- Job: closes the rear of an outdoor steel control cabinet round its door opening, and gives the door's seal a flat face.
- Datum: the cabinet's centre line and underside, x to the right seen from the front, z up.
- Cabinet shell: 579.7 mm wide inside, 457 high, 2.66 thick. The floor's top lies at z = 27, the roof's underside at 452.
- A mechanism must slide in through the opening, between x = -252 and 164 and between z = 33.4 and 432.
- Door seal: a band 9.5 wide with its inner edge 529 x 405, centred on x = 7, z = 234.
- Hinge knuckles, 12.7 in diameter, sit on the rear face with their axis at x = -278.4.
- The lock's tongue draws against the front face and reaches x = 284 at z = 234.
- A door stay sweeps through the frame's plane from x = -105 to -35, at z = 6.6 to 9.7.
- Hand loads, rain; 600 a year.

The frame is a flat plate with one large opening, so I cut it by laser from S235 and paint it with the cabinet. It has the shell's own thickness, 2.66 mm, which suits the weld between them.

The opening is 528 x 404 mm, centred with the seal. Its edge stays 0.5 mm inside the seal's band on every side. The mechanism passes with 1.4 mm below it and 4 above.

The opening sits 7 mm off centre. That leaves a 33 mm strip for the knuckles and 19 mm at the lock, where the tongue overlaps the plate by 13 mm.

A notch 90 wide and 12 high in the lower edge lets the stay through with about 2 mm over it. It ends 10 mm below the seal, so it opens no path for rain past the sponge. The cut edges are broken by 0.3 mm.

CAD program (FreeCAD, mm):

```python
"""Door frame, drawn flat: x is the brief's x, y is its height z, and the thickness runs from the rear face at z = 0 to the front."""

import FreeCAD as App
import Part
from FreeCAD import Vector

GAUGE_12 = 2.66
SHEET_EDGE = 0.3  # the cut edges are broken by hand before welding
CAB_W, CAB_H = 585, 457
HATCH_W, HATCH_H, HATCH = 528, 404, Vector(7, 234, 0)  # rear opening
STAY_NOTCH_X = -75
STAY_NOTCH_W = 90
STAY_NOTCH_H = 12
CAB_IN = CAB_W - 2 * GAUGE_12


def rounded_plate(width, height, radius, centre):
    """A plate of the sheet's thickness with rounded corners, centred in x and y."""
    plate = Part.makeBox(width, height, GAUGE_12, centre - Vector(width / 2, height / 2, 0))
    corners = [e for e in plate.Edges if abs(e.Length - GAUGE_12) < 1e-3]
    return plate.makeFillet(radius, corners)


def deburred(sheet, thickness):
    """A flat sheet with its cut edges broken on both sides."""
    return sheet.makeChamfer(SHEET_EDGE, [e for e in sheet.Edges if abs(e.Length - thickness) > 1e-3])


frame = Part.makeBox(CAB_IN, CAB_H, GAUGE_12, Vector(-CAB_IN / 2, 0, 0))
frame = frame.cut(rounded_plate(HATCH_W, HATCH_H, 5, HATCH))
frame = frame.cut(rounded_plate(STAY_NOTCH_W, 2 * STAY_NOTCH_H, 2, Vector(STAY_NOTCH_X, 0, 0)))

result = deburred(frame, GAUGE_12)
Part.show(result)
```
